A 790 kg tracked mower needs two recovery and lashing points at its rear, 120 a year in all. Each one joins the outer face of the 5 mm rear wall, in line with the chassis side wall that ends behind it; that side wall is 5 mm thick, and its outer face is 327 mm from the machine's middle. It takes a shackle with a pin of up to 28 mm. One point alone must hold 16 kN, twice the machine's weight, straight to the rear or up to 30 degrees to the side, in mud and rain. It has to stay between 140 and 300 mm above the ground and within 140 mm of the wall, under the bumper.

The load is a pull on a pin, so a single flat plate is enough. I cut it by laser from 12 mm S355 and weld it on edge to the rear wall, where the side wall behind takes the pull directly.

The root is 120 mm high and the plate tapers to a nose 75 mm out, with 28 mm corner radii so that straps don't catch. The 32 mm hole lets a 28 mm pin in easily. It sits 40 mm from the wall, which leaves 19 mm of steel behind it. At 16 kN that end shears over 2 x 19 x 12 = 456 mm², or 35 MPa.

The side pull decides the thickness. At 30 degrees, 8 kN acts 40 mm from the root and bends it with 320 Nm. The section modulus is 120 x 12² / 6 = 2,880 mm³, so the stress is 111 MPa, or 121 MPa with the rearward part of the pull, well inside S355. The 5 mm walls behind must share this bending, and their corner is still to be tested under the side pull.

The weld needs a bevelled plate. Its outer face lies flush with the rear wall's edge, so a fillet weld fits only on the inner side. With a 5 mm throat, that weld alone would take the 320 Nm on 120 x 5² / 6 = 500 mm³, or 640 MPa, far over the 355 MPa at which S355 yields. So after cutting, the outer edge of the root gets a 6 mm bevel at 45 degrees over its full 120 mm, which is filled flush, besides the fillet inside. The two welds lie about 9 mm apart and take the 320 Nm as a pair of 36 kN forces. That is 59 MPa on the fillet's 120 x 5 mm, and less than 70 MPa with the rearward part of the pull. The plate is the same either way up, so one bevelled part serves both sides.

The model, in CadQuery:

```python
"""Tow eye, for recovery and lashing. y points to the rear and z up from the ground; the rear wall's outer face is y = 1245.
The plate is drawn from x = 0 to 12; on the machine it stands 315 to 327 mm from the middle, on each side.
It is drawn for the left side, with its outer face at x = 12; turned over, it fits on the right."""

import cadquery as cq

TUB_T = 5
REAR_Y = 1240
TOW_EYE_T = 12
BEVEL = 6  # at 45 degrees, for the weld on the outer side

y = REAR_Y + TUB_T
result = (
    cq.Workplane("YZ")
    .polyline([(y, 155), (y + 75, 180), (y + 75, 250), (y, 275)])
    .close()
    .extrude(TOW_EYE_T)
    .edges("|X")
    .edges(">Y")
    .fillet(28)
    .faces(">X")
    .workplane(origin=(0, y + 40, 215))
    .hole(32)
    .faces(">X")
    .edges("<Y")
    .chamfer(BEVEL)  # the root's outer edge
)
```
